This hub carries a foam tyre on a gearmotor's shaft in a small combat robot. Each robot has two, so we need four a year.

Distances run outwards from the chassis' side wall. The shaft is 6 mm across and ends at 20 mm. Its last 17 mm have a flat, 2.5 mm from the axis. Peak torque is 0.93 N m, in both directions, with knocks.

The tyre is 54 mm across and 18.5 mm wide, with a 12 mm bore that stretches. Outside it go a washer, 1.5 mm thick with a 14.3 mm bore, and a DIN 471 circlip for a 14 mm shaft. Tyres are changed in the pit, with the hub left on the shaft. The wheel must not rub on the wall, and a guard stands at 30.5 mm. It bends inwards by a millimetre or two when shoved.

Everything here is round about one shaft, so I turn the hub from 6061-T6 bar and anodise it.

The circlip fixes the barrel at 14 mm, which also stretches the tyre's 12 mm bore. That alone doesn't carry the torque: 0.93 N m is 133 N at the barrel's surface, and with a friction of 0.5 the tyre would have to press on it with 0.33 N/mm², more than soft foam gives when stretched by a sixth. On a smooth barrel the tyre would slip. So before the hub is anodised, the barrel gets a straight knurl: 55 grooves at 0.8 mm pitch, 0.35 mm deep, from 3 to 18 mm from the inner face. The foam presses into them. Their flanks lean at 45°, which raises the grip from 0.5 to (1 + 0.5) / (1 - 0.5) = 3 times the pressure, so over 15 mm of knurl 0.07 N/mm² is enough. Foam with a modulus of 1 N/mm², which I assume here, gives about 0.12 N/mm²: a sixth of the modulus, divided by 1.4 for so thick a ring. The tyre still slides on and off along the grooves. A flange, 22 mm across and 1 mm thick, stops the tyre on the inside and runs 0.7 mm off the wall. From the hub's inner face, flange, tyre and washer add up to 21 mm, where the circlip's groove starts: 13.4 mm across and 1.1 mm wide. The hub ends at 23.5 mm, or 24.2 mm off the wall, which leaves 1.4 mm of metal outside the groove and 6.3 mm to the guard.

An M4 set screw bears on the shaft's flat, 10 mm from the inner face. The wall there is 4 mm, so a 4 mm screw ends 0.5 mm below the surface and the tyre slides over it. The hub stays on the shaft when a tyre is changed.

The 6 mm bore has a lead-in at the inner end. The outer end is counterbored, 10 mm across and 8 mm deep.

The part in CadQuery (millimetres):

```python
"""Wheel hub. z = 0 is its inner face, 0.7 mm off the chassis' side wall, and z runs outwards."""

import math

import cadquery as cq

M4 = 4
EDGE_BREAK = 0.4
TYRE_W = 18.5
WHEEL_FLANGE_D, WHEEL_FLANGE_T = 22, 1
WHEEL_BARREL_D, WHEEL_HUB_L, WHEEL_CORE = 14, 23.5, (10, 8)  # its outer end is counterbored
WASHER_T = 1.5
CLIP_Z = WHEEL_FLANGE_T + TYRE_W + WASHER_T
CLIP_GROOVE_D, CLIP_GROOVE_W = 13.4, 1.1  # DIN 471 14 x 1
SET_SCREW_Z = 10
KNURL_Z = (3, 18)  # the tyre is stretched over this knurl, which carries its torque
KNURL_GROOVES, KNURL_CUT = 55, 0.5  # 0.8 pitch; a corner of a square with this side cuts each groove
AXLE_D = 6

clip_groove = (
    cq.Workplane("XY")
    .workplane(offset=CLIP_Z)
    .circle(WHEEL_BARREL_D)
    .circle(CLIP_GROOVE_D / 2)
    .extrude(CLIP_GROOVE_W)
)
knurl = (
    cq.Workplane("XY")
    .workplane(offset=KNURL_Z[0])
    .polarArray(WHEEL_BARREL_D / 2, 0, 360, KNURL_GROOVES)
    .polygon(4, KNURL_CUT * math.sqrt(2))
    .extrude(KNURL_Z[1] - KNURL_Z[0])
)
set_screw = (
    cq.Workplane("XZ", origin=(0, 0, SET_SCREW_Z))
    .circle(M4 / 2)
    .extrude(-WHEEL_BARREL_D)
)

hub = (
    cq.Workplane("XY")
    .circle(WHEEL_FLANGE_D / 2)
    .extrude(WHEEL_FLANGE_T)
    .faces(">Z")
    .workplane()
    .circle(WHEEL_BARREL_D / 2)
    .extrude(WHEEL_HUB_L - WHEEL_FLANGE_T)
    .faces(">Z")
    .edges()
    .chamfer(EDGE_BREAK)
    .cut(clip_groove)
    .cut(knurl)
    .faces("<Z")
    .workplane()
    .cskHole(AXLE_D, AXLE_D + 2 * EDGE_BREAK, 90)
    .faces(">Z")
    .workplane()
    .hole(*WHEEL_CORE)
    .cut(set_screw)
)

result = hub
```
